Each wing of a small aircraft slides sideways onto tubes that carry its lift. Something must then stop it sliding off again: a catch on the wing, which a thumb screw in the fuselage holds.

Datum: the wing's root face; x points out along the wing.

- The wing's end rib is 2 mm thick, from x 0 to 2, with an opening of 12.2 mm along the chord by 6.2 mm high. The catch is bonded into it.
- The fuselage has a pocket in line, 12.4 x 6.4 mm and 14 to 16 mm long, with a 1 mm lead-in. Its inner end is open.
- The thumb screw is M4 and comes from below at x -8, midway along the pocket's width.
- Pull along the wing: 80 N, from a 2 kg wing in a 4 g sideways landing.
- Rigged and stripped daily, in dry weather.
- Two to an aircraft, 240 a year.

The catch needs a thread that survives daily use, so it is metal: 6061-T6 plate, 6 mm thick, laser-cut to a T, with the thread tapped in a jig.

The stem is 12 mm wide and reaches 13 mm into the pocket. The pocket has no floor that could stop it, so the wing seats on its root and not on the tongue. The two corners at its end are cut back 2 mm to find the opening.

The head is 24 mm wide and 4 mm thick and lies behind the rib. When the wing pulls outward, the rib bears on 6 mm of head at each side, so the glue only keeps the tongue in place.

The M4 thread runs through the full 6 mm, one and a half diameters. Beside it (12 - 4) × 6 = 48 mm² of metal remains, and 80 N gives under 2 MPa. The size comes from the screw and handling, not from strength.

CAD program (CadQuery, mm):

```python
"""Wing tongue. Its head lies behind the root rib; the wing bolt screws into its end."""

import cadquery as cq

RIB = 2
TONGUE = (13, 12, 6)
TONGUE_HEAD = (4, 24)
BOLT_X = -8

long, wide, thick = TONGUE
head = cq.Workplane("XY", origin=(RIB, 0, 0)).box(
    *TONGUE_HEAD, thick, centered=(False, True, True)
)
result = (
    cq.Workplane("XY", origin=(-long, 0, 0))
    .box(long + RIB, wide, thick, centered=(False, True, True))
    .edges("|Z and <X")
    .chamfer(2)
    .union(head)
    .faces(">Z")
    .workplane(origin=(BOLT_X, 0, 0))
    .hole(2 * 2)
)
```
